Behind the head of a bench machine, a stepper motor 56.4 mm square hangs 56 mm below a mounting plate, and above the plate's underside its belt drive rises 27 mm and its shaft 38 mm; this part encloses them all and carries two 12 mm panel sockets facing rearward and a fixing for an air tube on the left. From the motor's axis and the plate's underside, the plate is 138 mm wide, 8 mm thick and ends 35 mm behind, with M3 threads in its sides at ±22 mm fore and aft and M4 threads in its rear edge 1 and 15 mm left of the axis, all 4 mm up. A front hood ends 36 mm ahead of the axis, and the head travels over a beam whose top is 61 mm below the plate.

The hood closes the front, and the beam passing close below means the bottom can stay open. What remains is a back, two sides and a top, which fold from one blank of 1 mm DC01.

The box is 140.6 mm wide, 71.5 mm deep and 100 mm high. It ends 3 mm above the beam and 2 mm below the motor. The top flap is 5 mm narrower than the box to keep clear of the side bends.

A box 140 mm wide would be 138 mm inside, exactly the plate's width. That leaves no room for the powder, about 0.15 mm over both sides, or for the tolerance of the folds, so it could jam on the plate. At 140.6 mm it is 138.6 mm inside, which leaves the folds about 0.45 mm under the powder; the side screws then draw the thin sides in.

Four M3 screws go into the plate's sides. Two 4.5 mm holes in the back let a cable bracket's M4 screws through to the plate, so the chain's pull does not hang on thin sheet. The sockets sit in 12.2 mm holes at the lower left, staggered in height so that both plugs can be gripped. The tube's clip gets an M4 clinch nut.

The blank stays under 300 mm, so it can be tumbled, then powder coated with the nut masked.

CAD program (build123d, mm):

```python
"""Motor cover.

The origin is the middle of the back's outer face at its bottom edge, 36 mm behind the motor's axis
and 58 mm below the plate's underside; +Y points to the rear and +Z up.
"""

from build123d import *

UP = (0, 0, 1)
LEFT = (-1, 0, 0)
RIGHT = (1, 0, 0)
BACK = (0, 1, 0)
CUT = Mode.SUBTRACT
THIN = 1
CLEARANCE = {3: 3.4, 4: 4.5, 5: 5.5, 6: 6.6, 8: 9, 10: 11}  # ISO 273 medium
CLINCH = {3: (4.2, 6.3, 1.5), 4: (5.4, 7.9, 2)}  # self-clinching nuts: hole, body, height
CLIP = (19, 9.5, 2)
BEAM_Z = (535, 675)
SEAT_T = 8


def frame(origin, x, z):
    return Location(Plane(origin, x_dir=x, z_dir=z))


def facing(point, way):
    return Location(Plane(point, z_dir=way))


def both(half):
    return (-half, half)


HEAD_X = -213
BOX_W = 140.6  # 0.6 wider inside than the plate, for the powder and the folds
HOOD_Z = (463, 778)
BOX_Y, BOX_Z = (418.5, 490), 678
BOX_SOCKETS = [(-57, 724), (-41, 704)]
BOX_SOCKET_HOLE = 12.2
BACK_Z = (466, 736)
SCREW_Y = 382
Z_CENTRES = 72
CHAIN_PITCH = 30
CHAIN_H = 18
CHAIN_Y = 522
CHAIN_X = 23
CHAIN_HEADINGS = [16, 43, 68, 93, 118, 143, 165, 179, 181, 187, 190, 190, 187, 184]
CHAIN_BENDS = [b - a for a, b in zip([0, *CHAIN_HEADINGS], CHAIN_HEADINGS)]
AT_LINKS = [Pos(CHAIN_X, CHAIN_Y, BEAM_Z[1] + CHAIN_H / 2) * Rot(0, -CHAIN_BENDS[0], 0)]
for bend in CHAIN_BENDS[1:]:
    AT_LINKS.append(AT_LINKS[-1] * Pos(CHAIN_PITCH, 0, 0) * Rot(0, -bend, 0))
AT_CHAIN_END = Pos((AT_LINKS[-1] * Pos(CHAIN_PITCH, 0, 0)).position)
BRACKET_X = -8
BRACKET_T = 3
AT_MOTOR_PLATE = Pos(HEAD_X, SCREW_Y + Z_CENTRES, BACK_Z[1])
AT_BOX = Pos(HEAD_X, BOX_Y[1], BOX_Z)
AT_BRACKET = Pos(HEAD_X + BRACKET_X, BOX_Y[1], AT_CHAIN_END.position.Z - CHAIN_H / 2)
AT_BOX_SOCKETS = [facing((HEAD_X + x, BOX_Y[1], z), BACK) for x, z in BOX_SOCKETS]
AT_TUBE_CLIP = frame((HEAD_X - BOX_W / 2, 468, 724), (0, -2, -1), LEFT)


class Screws:
    """A pattern of like screws: where their heads bear, which way they come out, and how much they clamp."""

    STANDARDS = {"Cap": "ISO4762", "Button": "ISO7380", "Panel": "ISO7380", "Set": "ISO4026", "Hexagon": "ISO4017"}
    patterns = []

    def __init__(self, kind, d, length, grip, heads, out, places, body="frame"):
        self.kind, self.d, self.length, self.grip, self.body = kind, d, length, grip, body
        self.piece, self.standard = f"{kind} screw M{d}x{length}", f"{self.STANDARDS[kind]} M{d}x{length}"
        self.seats = [at * facing(head, out) for at in (places if isinstance(places, list) else [places]) for head in heads]
        before = sum(len(s.seats) for s in self.patterns if s.piece == self.piece)
        self.names = [f"{self.piece}-{before + k + 1}" for k in range(len(self.seats))]
        self.patterns.append(self)

    def nuts(self, sheet):
        """Places of clinch nuts behind the sheet that the screws go into."""
        return [seat * Pos(0, 0, -self.grip - sheet) * Rot(180, 0, 0) for seat in self.seats]


def clip_screws(clips, body):
    return Screws("Button", 4, 8, CLIP[2], [(0, 0, CLIP[2])], UP, clips, body)


HERE = Pos(0, 0, 0)
TUBE_CLIP_SCREW = clip_screws(AT_TUBE_CLIP, "head")
BOX_SCREWS = Screws("Button", 3, 6, THIN, [(BOX_W / 2, y, SEAT_T / 2) for y in both(22)], RIGHT, [AT_MOTOR_PLATE * Rot(0, 0, turn) for turn in (0, 180)], "head")
BRACKET_SCREWS = Screws("Button", 4, 12, THIN + BRACKET_T, [(AT_BRACKET.position.X + x, BOX_Y[1] + BRACKET_T, BACK_Z[1] + SEAT_T / 2) for x in both(7)], BACK, HERE, "head")


def rounds(places, d, span, mode=Mode.ADD):
    """A cylinder along the z of each place, between two heights."""
    with Locations(*[at * Pos(0, 0, sum(span) / 2) for at in places]):
        Cylinder(d / 2, abs(span[1] - span[0]), mode=mode)


def fold(plane, outside, t, length):
    """Sheet folded square along the points of its outer face, the length centred on the plane."""
    points = [Vector(p) for p in outside]
    ways = [(b - a).normalized() for a, b in zip(points, points[1:])]
    normals = [ways[0].cross(ways[1]).cross(way) * t for way in ways]
    inside = [p + a + b for p, a, b in zip(points, [Vector(), *normals], [*normals, Vector()])]
    with BuildSketch(plane) as section:
        Polygon(*points, *inside[::-1], align=None)
        for knees, radius in ((points[1:-1], 2 * t), (inside[1:-1], t)):
            fillet([v for v in section.vertices() if any((Vector(v) - k).length < 1e-6 for k in knees)], radius)
    extrude(section.sketch, amount=length / 2, both=True)


def own(places, at):
    """Places in the machine, as seen from a piece's origin."""
    return [at.inverse() * place for place in places]


def clear(at, *patterns):
    for screws in patterns:
        rounds(own(screws.seats, at), CLEARANCE[screws.d], (-screws.grip, 0), CUT)


def clinch_holes(at, t, *patterns):
    for screws in patterns:
        rounds(own(screws.nuts(t), at), CLINCH[screws.d][0], (-t, 0), CUT)


x, d, h = BOX_W / 2, BOX_Y[0] - BOX_Y[1], HOOD_Z[1] - BOX_Z
wall = h - 2.5 * THIN
with BuildPart() as cover:
    fold(Plane.XY.offset(wall / 2), [(-x, d), (-x, 0), (x, 0), (x, d)], THIN, wall)
    fold(Plane.YZ, [(0, 0), (0, h), (d, h)], THIN, BOX_W - 5 * THIN)
    clear(AT_BOX, BOX_SCREWS, BRACKET_SCREWS)
    rounds(own(AT_BOX_SOCKETS, AT_BOX), BOX_SOCKET_HOLE, (-THIN, 0), CUT)
    clinch_holes(AT_BOX, THIN, TUBE_CLIP_SCREW)

result = cover.part
```
